This part insulates and carries a ring coil round a cable bundle up to 95 mm across. Measured from the window's centre, the coil spans radii of 59.6 to 78.4 mm and 15.5 mm each way along the axis; pressure spoils it. Three 11 mm spacers stand on each coil face and end flush with the part's faces. Four terminal posts, 8 mm thick and 19 mm long, have their tops 89.5 mm up, 44 mm to each side and 17 mm fore and aft. Enamelled 0.8 mm wire joins the front two to the coil. A test turn of the same wire joins the rear two and passes inside the ring, 58.7 mm up; all this wire needs covering too.

An earthed 2.5 mm plate with a 116 mm hole covers each face. It has two 1 mm beads on its back, 78.5 mm up, and is screwed to four inserts, 6 mm thick and 14 mm long, on a 125 mm square. The floor is 87 mm down. Cables push axially with 200 N. The place is damp, the test voltage 2 kV, and 6,000 are needed yearly.

Damp, 2 kV and a coil that bears no pressure point to a thermoset poured round everything at once: silica-filled epoxy, cast under vacuum and cured without pressure.

Coil and spacers set the depth at 31 + 2 × 11 = 53 mm. The outline is a 170 mm square, which clears the floor by 2 mm. Its corners are clipped by 31 mm, leaving over 6 mm of resin outside the inserts.

The bore is 110 mm at mid-depth and opens at 0.5 degrees both ways for the mould. About 4.5 mm of resin then covers the coil, and just over 3 mm the test turn. Lips of 115 mm outside diameter pass through the plates' holes and end level with their outer faces, with rounded edges, so cables rub on resin and not on cut steel.

Pockets lighten the corners from both faces. They leave 4 mm over the coil, a 3 mm web between them, and 13 mm ribs round inserts and posts. Grooves 1.6 mm deep clear the plates' beads.

CAD program (CadQuery, mm):

```python
"""Body. The origin is the window's centre; z runs along its axis, toward the front, and y is up."""

from math import cos, radians, sin, tan
import cadquery as cq

WIDTH, DEPTH, BODY_CLIP, BODY_R = 170, 53, 31, 1
WINDOW_D = 110
LIP_D, LIP_R = 115, 1
DRAFT = 0.5
POCKET_WALL, POCKET_RIB, POCKET_WEB, POCKET_R, POCKET_DRAFT = 4, 13, 3, 2, 2  # the corners are cored out behind the plates
MARK_L, MARK_W, MARK_H, MARK_PITCH = 7, 1, 0.3, 36  # centre marks between the terminals
SHEET = 2.5
SCREW_PITCH = 125
BEAD_L, BEAD_R, BEAD_DEPTH, BEAD_PITCH, BEAD_Y = 28, 2, 1, 64, 78.5
BEAD_PLAY = 0.6  # the body is relieved behind the beads
POST_PITCH, POST_ROWS, POST_D, POST_PROUD = 88, 34, 8, 4.5  # a lug's barrel, turned down, clears the plates
POST_L = 19
SOLDER_DEPTH = 3
INSERT_D = 6
INSERT_L = 14
GROOVE_W, GROOVE_DEPTH, GROOVE_AT, CHAMFER = 2, 0.5, 2, 0.3  # anchors posts and inserts in the resin
CORE_D = 138
CORE_W = 7
CORE_H = 16
PAD_GAP = 1.4
CASE_PLAY = 0.9
CASE_WALL = 1.6
CASE_FLOOR = 2
CASE_R = 1.2
LID_T = 1.6
LID_SKIRT = 2.6
WIRE_D = 0.8
LEAD_GAP = 8
LEAD_Y, LEAD_DROP, TEST_Y = 80, 4, 58.7
WRAP_T = 0.4
SHIELD_T = 1
SHIELD_PLAY = 0.4
CUSHION_T = 0.8
SPACERS, SPACER_D, SPACER_DRAFT = 3, 8, 2  # on each face
TROUGH_W, TROUGH_H = CORE_W + 2 * CASE_PLAY, CORE_H + 2 * PAD_GAP + LID_SKIRT
CASE_W, CASE_H = TROUGH_W + 2 * CASE_WALL, CASE_FLOOR + TROUGH_H + LID_T
OVER_WRAP = WIRE_D + WRAP_T  # each layer's outside, from the case
OVER_SHIELD = OVER_WRAP + SHIELD_T
OVER_CUSHION = OVER_SHIELD + CUSHION_T
COIL_H = CASE_H + 2 * OVER_CUSHION
WIRE_R = CASE_R + WIRE_D / 2
POST_TOP = WIDTH / 2 + POST_PROUD
SLOPE = tan(radians(DRAFT))
INSERT_SEATS = [(x * SCREW_PITCH / 2, y * SCREW_PITCH / 2, 0) for x in (-1, 1) for y in (-1, 1)]
POST_SEATS = [(x * POST_PITCH / 2, POST_TOP, z * POST_ROWS / 2) for z in (1, -1) for x in (-1, 1)]


def on_faces(piece):
    """The piece on both faces of the body; its z = 0 is the face, with z outward."""
    return piece.translate((0, 0, DEPTH / 2)).mirror("XY", union=True)


def layer(outer, play=0):
    """A solid ring round the core case, out to a distance from it. Play widens it radially."""
    section = (
        cq.Sketch()
        .push([(CORE_D / 2, 0)])
        .rect(CASE_W + 2 * (outer + play), CASE_H + 2 * outer)
        .reset()
        .vertices()
        .fillet(CASE_R + outer)
    )
    return cq.Workplane("XZ").placeSketch(section).revolve(360, (0, 0, 0), (0, 1, 0))


def wire(points):
    """Enamelled wire through these corners; it sets out downward from a post."""
    path = cq.Wire.makePolygon([cq.Vector(*p) for p in points]).fillet(WIRE_R)
    return cq.Workplane("XZ", origin=points[0]).circle(WIRE_D / 2).sweep(path)


def into_post(side, row):
    """A wire's end, from the floor of a post's solder hole downward."""
    x, y, z = side * POST_PITCH / 2, POST_TOP - POST_L, row * POST_ROWS / 2
    return [(x, y + SOLDER_DEPTH, z), (x, y - LEAD_DROP, z)]


def lead_points(side):
    """One end of the coil's wire: from its post into the top of the coil."""
    r, angle = (CORE_D + CASE_W + WIRE_D) / 2, radians(LEAD_GAP / 2)
    x = side * r * sin(angle)
    return [*into_post(side, 1), (x, LEAD_Y, POST_ROWS / 2), (x, LEAD_Y, 0), (x, r * cos(angle), 0)]


def test_points():
    z = POST_ROWS / 2
    return [*into_post(-1, -1), (0, TEST_Y, -z), (0, TEST_Y, z), (0, LEAD_Y, z), (0, LEAD_Y, -z), *into_post(1, -1)[::-1]]


def leads():
    return [wire(lead_points(side)) for side in (-1, 1)]


def stud(d, length):
    """The outside of a post or insert, from z = 0 downward; the resin grips its knurl and groove."""
    groove = (
        cq.Workplane("XY", origin=(0, 0, GROOVE_AT - length))
        .circle(d / 2)
        .circle(d / 2 - GROOVE_DEPTH)
        .extrude(GROOVE_W)
    )
    return cq.Workplane("XY").circle(d / 2).extrude(-length).faces("<Z").chamfer(CHAMFER).cut(groove)


def spacers():
    """The spacers between the coil and both faces."""
    return (
        cq.Workplane("XY", origin=(0, 0, COIL_H / 2))
        .polarArray(CORE_D / 2, -90, 360, SPACERS)
        .circle(SPACER_D / 2)
        .extrude((DEPTH - COIL_H) / 2, taper=SPACER_DRAFT)
        .mirror("XY", union=True)
    )


def beads(r):
    """The two long beads near the top, at a radius r from their axes; z = 0 is the plate's back."""
    end, k = BEAD_L / 2, r * sin(radians(45))
    bead = (
        cq.Workplane("XY")
        .moveTo(-end - r, 0)
        .threePointArc((-end - k, k), (-end, r))
        .lineTo(end, r)
        .threePointArc((end + k, k), (end + r, 0))
        .close()
        .revolve(360, (0, 0, 0), (1, 0, 0))
        .translate((0, BEAD_Y, SHEET + BEAD_R - BEAD_DEPTH))
    )
    return bead.translate((-BEAD_PITCH / 2, 0, 0)).union(bead.translate((BEAD_PITCH / 2, 0, 0)))


def octagon(inset=0):
    a = WIDTH / 2 - inset
    b = WIDTH / 2 - BODY_CLIP - inset * tan(radians(22.5))
    corners = [(a, b), (b, a), (-b, a), (-a, b), (-a, -b), (-b, -a), (b, -a), (a, -b)]
    return cq.Workplane("XY").polyline(corners).close()


def pockets():
    """The corners of one face, less the ribs that carry inserts and posts; z = 0 is that face."""
    depth = (DEPTH - POCKET_WEB) / 2
    floor_r = POCKET_R - depth * tan(radians(POCKET_DRAFT))
    coil_r = (CORE_D + CASE_W) / 2 + OVER_CUSHION + SHIELD_PLAY + POCKET_WALL
    rib = POCKET_RIB + 2 * POCKET_R
    insert_ribs = (
        cq.Workplane("XY")
        .box(2 * WIDTH, rib, 4)
        .box(rib, 2 * WIDTH, 4)
        .rotate((0, 0, 0), (0, 0, 1), 45)
    )
    post_ribs = (
        cq.Workplane("XY")
        .pushPoints([(-POST_PITCH / 2, WIDTH / 2), (POST_PITCH / 2, WIDTH / 2)])
        .box(rib, WIDTH, 4)
    )
    # the centres of the corner radii outline each pocket
    outlines = (
        octagon(POCKET_WALL + POCKET_R)
        .extrude(-1)
        .cut(cq.Workplane("XY").cylinder(4, coil_r + POCKET_R))
        .cut(insert_ribs)
        .cut(post_ribs)
        .faces(">Z")
        .wires()
        .vals()
    )
    cores = []
    for outline in outlines:
        mouth = outline.offset2D(POCKET_R)[0]
        floor = outline.offset2D(floor_r)[0].translate(cq.Vector(0, 0, -depth))
        cores.append(cq.Solid.makeLoft([mouth, floor], True))
    return cq.Workplane(obj=cq.Compound.makeCompound(cores))


def casting():
    """The body's outside."""
    body = (
        octagon()
        .extrude(DEPTH, taper=DRAFT)
        .translate((0, 0, -DEPTH / 2))
        .edges("not(<Z or >Z)")
        .fillet(BODY_R)
    )
    # lips that keep the cable off the plates
    mouth, z = WINDOW_D / 2 + SLOPE * (DEPTH / 2 + SHEET), DEPTH / 2 + SHEET
    lips = cq.Workplane("XY").circle(LIP_D / 2).extrude(z, both=True)
    window = (
        cq.Workplane("XZ")
        .polyline([(0, -z), (mouth, -z), (WINDOW_D / 2, 0), (mouth, z), (0, z)])
        .close()
        .revolve(360, (0, 0, 0), (0, 1, 0))
    )
    body = body.union(lips).cut(window).edges("<Z or >Z").fillet(LIP_R)

    top_side = cq.Plane(
        origin=(0, WIDTH / 2 - SLOPE * DEPTH / 2, 0),
        xDir=(1, 0, 0),
        normal=(0, cos(radians(DRAFT)), sin(radians(DRAFT))),
    )
    marks = cq.Workplane(top_side).rarray(1, MARK_PITCH, 1, 2).rect(MARK_W, MARK_L).extrude(MARK_H)
    return (
        body.union(marks)
        .cut(on_faces(pockets()))
        .cut(on_faces(beads(BEAD_R + SHEET + BEAD_PLAY)))
    )


def cast_in():
    """All that stands in the mould: the cushioned coil, its wires, posts, inserts and spacers."""
    inside = layer(OVER_CUSHION, play=SHIELD_PLAY).union(spacers())
    for bent in (*leads(), make_test_winding()):
        inside = inside.union(bent)
    post = stud(POST_D, POST_L).rotate((0, 0, 0), (1, 0, 0), -90)
    for seat in POST_SEATS:
        inside = inside.union(post.translate(seat))
    insert = stud(INSERT_D, INSERT_L)
    for seat in INSERT_SEATS:
        inside = inside.union(on_faces(insert.translate(seat)))
    return inside


def make_test_winding():
    return wire(test_points())


result = casting().cut(cast_in())
```
